A robotic mower keeps its electronics in a tub closed by a screwed lid. This part keeps water out of the joint.

- Reference line, right half (x, y, corner radius): (132, -114, 26), (132, 112, 20), (150, 146, 20), (150, 442, 20), (114, 476, 20). The left half mirrors it.
- The tub's flat rim runs from 3.5 mm inside that line to 13 mm outside it.
- Fourteen spacers, 7.6 mm across, hold the lid 2 mm above the rim. Their centres lie 8 mm outside the line, up to 146 mm apart, and a screw passes through each.
- Strong water jets from any side (IPX6), -20 to 75 °C.
- The lid may be opened for repair.
- It must stay in place while the lid is lowered.
- 60,000 a year.

The gap is fixed at 2 mm by the spacers, so the seal only has to be thicker than that and soft enough for screws 146 mm apart. I take closed-cell foam 3 mm thick. Squeezed by a third, it presses on both faces without bowing the lid much between screws.

The band is 6 mm wide, from 2.6 mm inside the reference line to 3.4 mm outside. That leaves 0.9 mm to the rim's inner edge. The spacers begin 4.2 mm outside the line, so the foam clears them by 0.8 mm and no screw hole pierces it.

It is one closed ring, die cut from self-adhesive sheet. Strips would waste less foam, but each butt joint would be a leak path under a jet. The adhesive holds the ring on the tub while the lid comes down.

The part in FreeCAD (millimetres):

```python
"""Lid seal."""

import math
import FreeCAD as App
import Part
from FreeCAD import Vector

TUB = ((132, -114, 26), (132, 112, 20), (150, 146, 20), (150, 442, 20), (114, 476, 20))
SEAL, SEAL_THICK = (-3.4, 2.6), 3  # its edges from the tub's outline; closed-cell foam, squeezed by a third


def closed(half):
    """A whole outline from its right half."""
    return [*half, *((-p[0], *p[1:]) for p in reversed(half))]


def contour(corners, inset=0.0):
    """A closed wire through corners (x, y, radius), anticlockwise, moved inward by inset."""
    edges, ends = [], []
    for k, corner in enumerate(corners):
        before, here, after = (Vector(p[0], p[1], 0) for p in (corners[k - 1], corner, corners[(k + 1) % len(corners)]))
        u, v = (here - before).normalize(), (after - here).normalize()
        turn = math.atan2(u.cross(v).z, u.dot(v))
        inward = Vector(-u.y - v.y, u.x + v.x, 0).normalize()
        here = here + inward * (inset / math.cos(turn / 2))
        r = corner[2] - math.copysign(1, turn) * inset
        leg, rise = r * abs(math.tan(turn / 2)), r * (1 / math.cos(turn / 2) - 1)
        ends.append((here - u * leg, here + inward * math.copysign(rise, turn), here + v * leg))
    for (a, middle, b), following in zip(ends, ends[1:] + ends[:1]):
        edges.append(Part.Arc(a, middle, b).toShape())
        edges.append(Part.LineSegment(b, following[0]).toShape())
    return Part.Wire(edges)


outer, inner = (Part.Face(contour(closed(TUB), inset)).extrude(Vector(0, 0, SEAL_THICK)) for inset in SEAL)

result = outer.cut(inner)
Part.show(result)
```
